Design the wheel that passes a gearmotor's torque to two roller chains, one to the front axle and one to the rear. All positions count from the inner face of the chain case's floor.

- **Chains:** ISO 606 05B-1, 8 mm pitch, 8.2 mm wide overall, with middles 5.3 and 14.7 mm inside the floor. The ratio to 16-tooth axle sprockets is 1:1. The case's cover is 20 mm inside.
- **Shaft:** 12 mm, with a 4 x 4 x 16 mm key centred 4 mm outside the floor.
- **Bearing:** double-row, 20 x 37 x 13 mm, from 1 to 14 mm outside. It must carry the chain pull, not the gearhead, and must not creep off.
- **Room:** the gearhead's pilot begins 18 mm outside.

Torque is 15 N m, with 25 N m peaks that may all go to one chain. Speed is 8.8 rpm, oiled, in a closed case. Four a year.

Both chains leave the same shaft, so one piece carries both rows of 16 teeth and the journal for its bearing. C45 bar is turned and reamed, both rows are milled in one pass, the keyway is broached and the journal ground.

The pitch radius is 20.5 mm, so one chain pulls up to 25 N m / 20.5 mm = 1.22 kN. That acts 15.7 mm from the journal's shoulder. On a 20 mm journal with a 12 mm bore and its keyway, this gives about 30 MPa. The key is worked harder: 3.7 kN on 1.5 x 12 mm, or 206 MPa.

The rows are 9.4 mm apart, which leaves 1.2 mm between the chains. The bearing sits against a 24.6 mm shoulder, and a circlip in a 1.3 mm groove keeps it there. The journal ends 17.5 mm outside the floor, 0.5 mm short of the gearhead's pilot.

The part in FreeCAD (millimetres):

```python
"""Drive sprocket. z = 0 is midway between the two chains, 10 mm inside the inner face of the case's floor, and +z points out through the floor.
The names ending in _X are distances from the rover's middle plane."""

import FreeCAD as App
import Part
from FreeCAD import Vector
from math import cos, pi, radians, sin

CHAIN_PITCH = 8
TEETH = 16
COVER_X = 151
COVER_T = 2
ROCKER_T = 23
ROCKER_FLOOR = 3
ROCKER_X = COVER_X + COVER_T
OUTER_X = ROCKER_X + ROCKER_T
FLOOR_X = OUTER_X - ROCKER_FLOOR
PITCH_R = CHAIN_PITCH / 2 / sin(pi / TEETH)
TOOTH_W, TOOTH_TIP_R, TOOTH_SEAT_R, TOOTH_EDGE, SPROCKET_HUB_R = 2.8, 22.1, 2.55, 0.8, 16
CHAIN_MID_X = (ROCKER_X + FLOOR_X) / 2
CHAIN_OFFSET = 4.7
SHAFT_D = 12
KEY_W = 4
KEYWAY_TO = 7.8
DRIVE_BEARING_X = 174
CIRCLIP_X = 187
BEARINGS = {"6902": (15, 28, 7, 19.2), "3904": (20, 37, 13, 25), "6806": (30, 42, 7, 33.8), "6900": (10, 22, 6, 13.6)}
DRIVE_JOURNAL = BEARINGS["3904"][0] / 2 + 0.005
DRIVE_BORE = SHAFT_D / 2 + 0.015
CIRCLIP_R = 9.5
CIRCLIP_GROOVE = (CIRCLIP_X - CHAIN_MID_X, CIRCLIP_X - CHAIN_MID_X + 1.3)
TOOTH_ROWS = [[(SPROCKET_HUB_R, z - TOOTH_W / 2), (TOOTH_TIP_R, z - TOOTH_W / 2, TOOTH_EDGE), (TOOTH_TIP_R, z + TOOTH_W / 2, TOOTH_EDGE), (SPROCKET_HUB_R, z + TOOTH_W / 2)]
              for z in (-CHAIN_OFFSET, CHAIN_OFFSET)]
DRIVE_SPROCKET_SECTION = [(DRIVE_BORE, -7), (SPROCKET_HUB_R, -7, 0.3), *TOOTH_ROWS[0], *TOOTH_ROWS[1], (SPROCKET_HUB_R, 8.5, 0.5), (12.3, 8.5), (12.3, DRIVE_BEARING_X - CHAIN_MID_X),
                          (DRIVE_JOURNAL, DRIVE_BEARING_X - CHAIN_MID_X), (DRIVE_JOURNAL, CIRCLIP_GROOVE[0]), (CIRCLIP_R, CIRCLIP_GROOVE[0]), (CIRCLIP_R, CIRCLIP_GROOVE[1]),
                          (DRIVE_JOURNAL, CIRCLIP_GROOVE[1]), (DRIVE_JOURNAL, 27.5, 0.5), (DRIVE_BORE, 27.5, 0.5)]


def polar(r, angle):
    return r * cos(radians(angle)), r * sin(radians(angle))


def broken(section):
    """A section's corners, with those that carry a third number chamfered by it."""
    corners = []
    for before, corner, after in zip(section[-1:] + section, section, section[1:] + section[:1]):
        at = Vector(corner[0], 0, corner[1])
        if len(corner) == 3:
            for other in (before, after):
                along = Vector(other[0], 0, other[1]) - at
                along.normalize()
                corners.append(at + along * corner[2])
        else:
            corners.append(at)
    return corners


def half_section(section):
    corners = broken(section)
    return Part.Face(Part.makePolygon(corners + corners[:1]))


def keyway():
    return Part.makeBox(KEYWAY_TO, KEY_W, 80, Vector(0, -KEY_W / 2, -40))


def tooth_gaps():
    """Each gap: a roller's seat, and flanks that open to the tips."""
    flank = 32
    x, y = polar(TOOTH_SEAT_R, 90 + flank)
    dx, dy = polar(4, flank)
    x += PITCH_R
    seat = Part.Arc(Vector(x, y, -10), Vector(PITCH_R - TOOTH_SEAT_R, 0, -10), Vector(x, -y, -10)).toShape()
    flanks = Part.makePolygon([Vector(x, -y, -10), Vector(x + dx, -y - dy, -10), Vector(x + dx, y + dy, -10), Vector(x, y, -10)])
    gap = Part.Face(Part.Wire([seat, *flanks.Edges])).extrude(Vector(0, 0, 20))
    return [gap.rotated(Vector(0, 0, 0), Vector(0, 0, 1), i * 360 / TEETH) for i in range(TEETH)]


sprocket = half_section(DRIVE_SPROCKET_SECTION).revolve(Vector(0, 0, 0), Vector(0, 0, 1), 360)
sprocket = sprocket.cut(tooth_gaps())
sprocket = sprocket.cut(keyway())

result = sprocket
Part.show(result)
```
